- One of thirty levers that trail along a pipe's bore and measure its shape, in a pipeline inspection pig; 300 a year.
- Datum: the pivot, a 4 mm pin at 117 mm from the tool's axis.
- The tip must reach 230 mm radius when free and fold to 152.5 mm.
- The pivot sits in a ring with a slot 3.3 mm wide. The slot's floor is a flat, square to the tool's axis, 8.84 mm ahead of the pivot. It is the only stop for both ends of the swing.
- A tension spring behind the ring pulls rearward along a line at 104.6 mm radius. Its hook is of 1.5 mm wire.
- A magnet, 5 × 3 × 2 mm, must ride 8 mm from the pivot, on the inner side, facing a sensor ahead of the ring.
- The wall presses the tip with up to about 10 N, at up to 4 m/s over weld beads.
- Oil or gas with grit.

A flat lever suits a 3.3 mm slot, so I laser cut it from 3 mm sheet. The long arm is 125 mm from pivot to tip and 3 mm deep. At 10 N it bends with about 1.05 N m where the thickened root ends, and 3 × 3 mm there gives some 230 MPa. Soft 316 would take a set; hardened 420 doesn't, and its rounded tip of 3 mm radius resists wear.

The arm stands at 61.6° when free and 15.1° when folded, a swing of 46.6°. The short arm is 13.5 mm long and placed to swing equally to each side of square. The spring's lever is then 12.4 mm at both ends.

A heel at the root meets the slot's floor when the feeler is free. When folded, the short arm's rounded end meets the same floor. A 1 mm notch in the front edge of the short arm seats the magnet. The pin's hole is 3.98 mm for a press fit. A laser can't hold that, so the hole is drilled and reamed before the lever is hardened.

The part in FreeCAD (millimetres):

```python
"""Feeler."""

from math import asin, cos, degrees, radians, sin, tan

import FreeCAD as App
import Part
from FreeCAD import Vector


def sind(angle):
    return sin(radians(angle))


def cosd(angle):
    return cos(radians(angle))


def tand(angle):
    return tan(radians(angle))


def asind(ratio):
    return degrees(asin(ratio))


def polar(radius, angle):
    return radius * cosd(angle), radius * sind(angle)


FREE_R = 200  # the folded tip's radius is this less STROKE
FEELER_FREE_R = 230
STROKE = 47.5  # down to a passage of 305, three quarters of the pipe's diameter
FEELER_R = 117
FEELER_LEN = 125
FEELER_T = 3
FEELER_TIP = 3
FEELER_PIN_SEAT = 3.98
FEELER_ANGLE = asind((FEELER_FREE_R - FEELER_TIP - FEELER_R) / FEELER_LEN)
FEELER_SWING = FEELER_ANGLE - asind((FREE_R - STROKE - FEELER_TIP - FEELER_R) / FEELER_LEN)
CRANK_LEN, CRANK_R, CRANK_MAGNET, CRANK_NOTCH = 13.5, 3.5, 8, 1
FEELER_MAGNET = (2, 3, 5)  # its pole faces the Hall sensor: 5 mT free, 16 in the bore, 42 folded
FEELER_FLOOR = CRANK_LEN * sind(FEELER_SWING / 2) + CRANK_R  # the crank stops here when folded, the heel when free
Y_AXIS = Vector(0, 1, 0)


def outline(points):
    """A face through the points, given as (z, x), on the feeler's low side. A third number rounds that corner."""
    ring = [Vector(p[1], -FEELER_T / 2, p[0]) for p in points]
    corners = []
    for k, here in enumerate(ring):
        if len(points[k]) > 2:
            radius = points[k][2]
            back = (ring[k - 1] - here).normalize()
            ahead = (ring[(k + 1) % len(ring)] - here).normalize()
            half = degrees(back.getAngle(ahead)) / 2
            middle = here + (back + ahead).normalize() * (radius / sind(half) - radius)
            corners.append([here + back * (radius / tand(half)), middle, here + ahead * (radius / tand(half))])
        else:
            corners.append([here])
    edges = []
    for corner, following in zip(corners, corners[1:] + corners[:1]):
        if len(corner) == 3:
            edges.append(Part.Arc(*corner).toShape())
        edges.append(Part.makeLine(corner[-1], following[0]))
    return Part.Face(Part.Wire(edges))


def slot(length, radius):
    """A round-ended face from the pivot up along z, on the feeler's low side."""
    y = -FEELER_T / 2
    return Part.Face(Part.Wire([
        Part.makeLine(Vector(radius, y, 0), Vector(radius, y, length)),
        Part.Arc(Vector(radius, y, length), Vector(0, y, length + radius), Vector(-radius, y, length)).toShape(),
        Part.makeLine(Vector(-radius, y, length), Vector(-radius, y, 0)),
        Part.Arc(Vector(-radius, y, 0), Vector(0, y, -radius), Vector(radius, y, 0)).toShape(),
    ]))


def on_crank(reach):
    """A place on the feeler's short arm, as (z, x) from its pivot."""
    return reach * sind(FEELER_SWING / 2), -reach * cosd(FEELER_SWING / 2)


def magnet_seat():
    """The floor of the notch in the short arm's front edge."""
    z, x = on_crank(CRANK_MAGNET)
    turn = App.Rotation(Y_AXIS, 90 + FEELER_SWING / 2)
    return App.Placement(Vector(x, 0, z), turn) * App.Placement(Vector(CRANK_R - CRANK_NOTCH, 0, 0), App.Rotation())


arm = Part.makeBox(FEELER_T, FEELER_T, FEELER_LEN, Vector(-FEELER_T / 2, -FEELER_T / 2, 0))
arm = arm.rotated(Vector(0, 0, 0), Y_AXIS, FEELER_ANGLE)

z, x = polar(FEELER_LEN, FEELER_ANGLE)
tip = Part.makeCylinder(FEELER_TIP, FEELER_T, Vector(x, -FEELER_T / 2, z), Y_AXIS)

crank = slot(CRANK_LEN, CRANK_R).extrude(Vector(0, FEELER_T, 0))
crank = crank.rotated(Vector(0, 0, 0), Y_AXIS, FEELER_SWING / 2 - 90)

heel = outline([
    (-FEELER_FLOOR, 2, 1), (-3, -6), (5.5, -3, 3), polar(16, FEELER_ANGLE), (1, 7, 3), (-FEELER_FLOOR, 7, 1),
]).extrude(Vector(0, FEELER_T, 0))

feeler = heel.multiFuse([arm, tip, crank]).removeSplitter()

notch_len = FEELER_MAGNET[2] + 0.6
notch = Part.makeBox(FEELER_MAGNET[0], 2 * FEELER_T, notch_len, Vector(0, -FEELER_T, -notch_len / 2))
feeler = feeler.cut(notch.transformed(magnet_seat().toMatrix()))

for (z, x), d in (((0, 0), FEELER_PIN_SEAT), (on_crank(CRANK_LEN), 3)):
    feeler = feeler.cut(Part.makeCylinder(d / 2, 2 * FEELER_T, Vector(x, -FEELER_T, z), Y_AXIS))

result = feeler.removeSplitter()
Part.show(result)
```
